A 2 mm hardened, ground steel pin carries two gears in a servo. Its lower end stands in a floor of glass-filled nylon, which is too soft to hold it directly. This part goes between them.

- Load from the pin at stall: about 160 N sideways, in both directions.
- The pin may neither turn nor lift out.
- The nylon has a round boss, 6.4 mm across. From the bottom of its seat to the boss's top is 1.6 mm.
- The lowest gear turns just above, with its underside 1.85 mm over the seat's bottom, at up to 4,100 rpm. It may rest on this part, but not on the nylon.
- Pin and part are pushed in from above.
- 20,000 a year.

Pressed straight into nylon, the pin would bear on 2 × 1.6 mm, or about 50 MPa, and reversing loads would work it loose. A ring of 4 mm outside diameter doubles the width and still leaves 1.2 mm of boss around it. Its lower chamfer and the 0.2 mm chamfer at the seat's mouth leave 1.25 mm of the length to bear, so the nylon sees 160 / (4 × 1.25), or about 32 MPa.

Brass C360 turns quickly from bar, takes a knurl that bites into the nylon, and is a good face for a steel gear to run on.

The length is 1.8 mm, so the ring stands 0.2 mm above the boss and stops 0.05 mm below the gear: the gear can touch only brass. The bore is reamed to 1.99 mm, 0.01 mm under the pin, to grip it. Chamfers of 0.15 mm outside and at the bore's upper mouth start both presses.

The part in OpenSCAD (millimetres):

```openscad
// Pin socket. Its outside is knurled, which is not drawn; BUSH_D is measured over the knurl.

$fn = 96;

PIN_D = 2.0;
PIN_GRIP = 0.01;
BREAK = 0.15;
BUSH_D = 4.0;
BUSH_L = 1.8;
PIN_SOCKET_BORE = PIN_D - PIN_GRIP;
eps = 0.01;

// Chamfers the mouth, at z, of a hole that runs down.
module lead_in(d, z, size = 0.2) {
    translate([0, 0, z - 2 * size])
        cylinder(h = 2 * size + eps, r1 = d / 2 - size, r2 = d / 2 + size + eps);
}

module bush() {
    difference() {
        hull() {
            cylinder(h = BUSH_L, d = BUSH_D - 2 * BREAK);
            translate([0, 0, BREAK])
                cylinder(h = BUSH_L - 2 * BREAK, d = BUSH_D);
        }
        translate([0, 0, -eps])
            cylinder(h = BUSH_L + 2 * eps, d = PIN_SOCKET_BORE);
        lead_in(PIN_SOCKET_BORE, BUSH_L, BREAK);
    }
}

bush();
```
